Design the outer body of a folding propeller blade that turns anticlockwise seen from above, giving 130 N of lift at 3,000 rpm and 72 N for hours at 2,220 rpm. It forms round a ready core that carries the pivot bore: a 17 mm sleeve, 12 mm high, with a 24 mm web, then a tapering strip that ends less than 290 mm out and has locating pips on both faces.

The pivot stands 35 mm from the rotor axis, in a hub gap of 14.2 mm that also holds a 1 mm washer on each side; hub posts begin 16 mm inboard of it. Tips must stay within 560 mm of the axis. Rain, grit and pesticide reach it, and 400 are needed yearly.

Lift at modest speed asks for a broad inner blade and a slim tip. Seen from above, the chord is 81 mm at 110 mm from the pivot and 24 mm at the tip, 475 mm out. Pitch falls from 21° to 10° over that length, because the outer sections move faster.

The section is nearly 8 mm thick at its widest chord. Moulded in one shot it would cool slowly and sink, so this body is a skin over the core, and becomes solid beyond the core's end. Glass-filled PA6 suits both shots and stands knocks. The yearly number pays for a mould.

The core's lower pips reach the mould wall and show in the underside. The upper ones stop short, which leaves the suction face unbroken. Both edges keep a 1 mm land, so the melt can fill them.

Round the pivot the body becomes a 30 mm eye, 12 mm high. It clears the posts by 1 mm and, with its washers, leaves 0.2 mm in the gap.

The model, in build123d:

```python
"""Blade ccw."""

import math
from functools import cache
from build123d import *

EYE_D = 30
EYE_T = 12
BLADE_LAND = 1
BLADE = [(0, 14, -14, 0, 5, 5, 1), (14, 14, -14, 0, 5, 5, 1), (30, 15, -17, 6, 5.4, 4.8, 0.7), (50, 20, -30, 15, 6.6, 3.2, 0.3), (78, 26, -46, 20, 7.4, 1, 0), (110, 28, -53, 21, 7.4, 0, 0),
         (150, 28, -50, 20, 6.9, -0.3, 0), (200, 26, -44, 17.5, 6, -0.4, 0), (260, 24, -37, 15, 4.8, -0.3, 0), (330, 21, -30, 13, 3.6, -0.2, 0), (400, 18, -24, 11.5, 2.5, 0, 0), (445, 14, -20, 10.5, 1.9, 0.1, 0), (475, 8, -16, 10, 1.2, 0.3, 0)]
SPAR_END, SPAR_SLEEVE, SPAR_WEB, SPAR_T = 290, 17, 24, 4.4
PIP, PIP_DRAFT, PIP_PLACES, PIP_FROM, PIP_SHORT = (8, 4.5), 4, (0.22, 0.78), 40, 0.3  # long and wide; draft; places on the spar's chord; where they begin; the spar's whole play
CUT = Mode.SUBTRACT


def outline(points, r=0, plane=Plane.XY):
    """A sketch of one polygon with rounded corners."""
    with BuildSketch(plane) as sketch:
        with BuildLine():
            Polyline(points, close=True)
        make_face()
        if r:
            fillet(sketch.vertices(), r)
    return sketch.sketch


def turned(profile):
    """The piece that this (radius, z) profile gives on the lathe."""
    with BuildPart() as piece:
        revolve(outline(profile, plane=Plane.XZ), Axis.Z)
    return piece.part


def even(rows, count=24):
    """Rows at even steps, on curves that pass through the given ones and never overshoot them."""
    steps = [math.hypot(b[0] - a[0], max(abs(v - u) for u, v in zip(a[1:5], b[1:5]))) for a, b in zip(rows, rows[1:])]
    rates = [[(v - u) / h for u, v in zip(a, b)] for a, b, h in zip(rows, rows[1:], steps)]
    slopes = [rates[0], *([2 * p * q / (p + q) if p * q > 0 else 0 for p, q in zip(a, b)] for a, b in zip(rates, rates[1:])), rates[-1]]
    out = []
    for i in range(count):
        s, k = i * sum(steps) / (count - 1), 0
        while k < len(steps) - 1 and s > steps[k]:
            s, k = s - steps[k], k + 1
        t, h = s / steps[k], steps[k]
        out.append([(1 + 2 * t) * (1 - t) ** 2 * a + t * (1 - t) ** 2 * h * p + t * t * (3 - 2 * t) * b + t * t * (t - 1) * h * q for a, b, p, q in zip(rows[k], rows[k + 1], slopes[k], slopes[k + 1])])
    return out


def blade_point(row, s, way, hand):
    """A point of a section, s of the chord behind the leading edge; way is 1 on top and -1 below. full blends the aerofoil into the shank's oval."""
    x, lead, trail, pitch, above, below, full = row
    y, swell = lead + (trail - lead) * s, full * 2 * math.sqrt(s * (1 - s)) + (1 - full) * 3.08 * math.sqrt(s) * (1 - s) ** 1.5
    return Vector(x, hand * y, y * math.tan(math.radians(pitch)) + way * (BLADE_LAND / 2 + (above if way > 0 else below) * swell))


def spar_point(row, u, way, hand):
    """The same for the spar, which lies on the camber line in the thick part of the chord."""
    first, last = 0.04 + 0.08 * row[6], 0.66 + 0.22 * row[6]
    top, bottom = (blade_point(row, first + (last - first) * u, side, hand) for side in (1, -1))
    return (top + bottom) / 2 + (0, 0, way * (BLADE_LAND / 2 + 0.29 * (top - bottom).Z * math.sqrt(u * (1 - u))))


CHORD = [(1 - math.cos(k * math.pi / 12)) / 2 for k in range(13)]
BLADE_ROWS = even(BLADE, 40)
SPAR_ROWS = [row for row in BLADE_ROWS if row[0] < SPAR_END]


def blade_section(point, row, hand):
    """An aerofoil with a narrow land at both edges."""
    upper, lower = ([point(row, s, way, hand) for s in CHORD] for way in (1, -1))
    steps = list(range(len(CHORD)))
    return Wire([Edge.make_spline(upper, parameters=steps), Edge.make_line(upper[-1], lower[-1]), Edge.make_spline(lower[::-1], parameters=steps), Edge.make_line(lower[0], upper[0])])


@cache
def blade_loft(hand):
    return Solid.make_loft([blade_section(blade_point, row, hand) for row in BLADE_ROWS])


def blade_body(hand):
    r, h, land = EYE_D / 2, EYE_T / 2, BLADE_LAND
    with BuildPart() as body:
        add(blade_loft(hand))
        add(turned([(0, -h), (r - 0.3, -h), (r, -land), (r, land), (r - 0.3, h), (0, h)]))
    return body.part


@cache
def spar_strip(hand):
    side = [(SPAR_WEB / 2, BLADE_LAND), (SPAR_WEB / 2 - 0.1, SPAR_T / 2), (SPAR_SLEEVE / 2, SPAR_T / 2), (SPAR_SLEEVE / 2 - 0.2, EYE_T / 2), (0, EYE_T / 2)]
    with BuildPart() as body:
        add(Solid.make_loft([blade_section(spar_point, row, hand) for row in SPAR_ROWS]))
        add(turned([(r, -z) for r, z in reversed(side)] + side))
    return body.part


@cache
def spar_pips(hand):
    """Two on every second section, lozenges that part the melt, drafted from the camber line; here they still stand out of the blade's underside."""
    long, wide = PIP
    with BuildPart() as pip:
        with BuildSketch():
            Polygon((long / 2, 0), (0, wide / 2), (-long / 2, 0), (0, -wide / 2), align=None)
        extrude(amount=8, both=True, taper=PIP_DRAFT)
    lowered = Pos(0, 0, -PIP_SHORT) * blade_loft(hand)
    return [Pos(spar_point(row, u, 0, hand)) * pip.part & lowered for row in SPAR_ROWS[-2::-2] if row[0] > PIP_FROM for u in PIP_PLACES]


@cache
def make_blade_ccw():
    with BuildPart() as piece:
        add(blade_body(1))
        add(spar_strip(1), mode=CUT)
        add(spar_pips(1), mode=CUT)
    return piece.part


result = make_blade_ccw()
```
